At the elbow end of a palletizing arm's levelling link, this piece joins the link's tube to an M12 right-hand adjusting screw. The tube is 20 mm square steel with 2 mm walls and 3 mm outer corners, and its sawn end is the datum. The screw runs on the tube's axis, enters from the far side by 16 mm in its middle setting, and is locked by an M12 nut against the end face. The link pushes and pulls with up to 1,700 N. The tube is closed at its other end and gets painted, so air must be able to leave it during joining. The yearly need is 60.

Because it must be welded to a steel tube, I make it from S235 bar on the lathe. A spigot 15.6 mm across and 6 mm long drops into the tube's 16 mm opening and centres the screw's axis before welding.

The body is 28 mm in diameter. The tube's rounded corners reach 25.8 mm across, so the weld has a ledge all round: about 1 mm at the corners and 4 mm at the flats.

The M12 thread is 24 mm deep. The screw uses 16 mm of it in its middle setting and has 8 mm left to go in. The wall round the thread is 8 mm, ample for 1,700 N. The 10.3 mm core hole runs right through the 34 mm body and the spigot, and so vents the tube.

The part in CadQuery (millimetres):

```python
"""Link socket. Welded on the tube's end, which it vents; tapped for the turnbuckle screw."""

import cadquery as cq

LEAD = 0.5  # lead-in chamfer
LINK_W = 20
LINK_WALL = 2
SOCKET_D = 28
SOCKET_L = 34
SOCKET_SPIGOT = 6
TRIM_D = 12
TRIM_TAP = 24

SOCKET_PILOT = LINK_W / 2 - LINK_WALL - 0.2

socket = (
    cq.Workplane("XY")
    .circle(SOCKET_D / 2)
    .extrude(SOCKET_L)
    .faces(">Z").edges().chamfer(1)
    .faces("<Z").edges().chamfer(0.3)
    .faces("<Z").workplane()
    .circle(SOCKET_PILOT)
    .extrude(SOCKET_SPIGOT)
    .faces("<Z").edges().chamfer(LEAD)
    .faces(">Z").workplane()
    .cboreHole(10.3, TRIM_D, TRIM_TAP)
)

result = socket
```
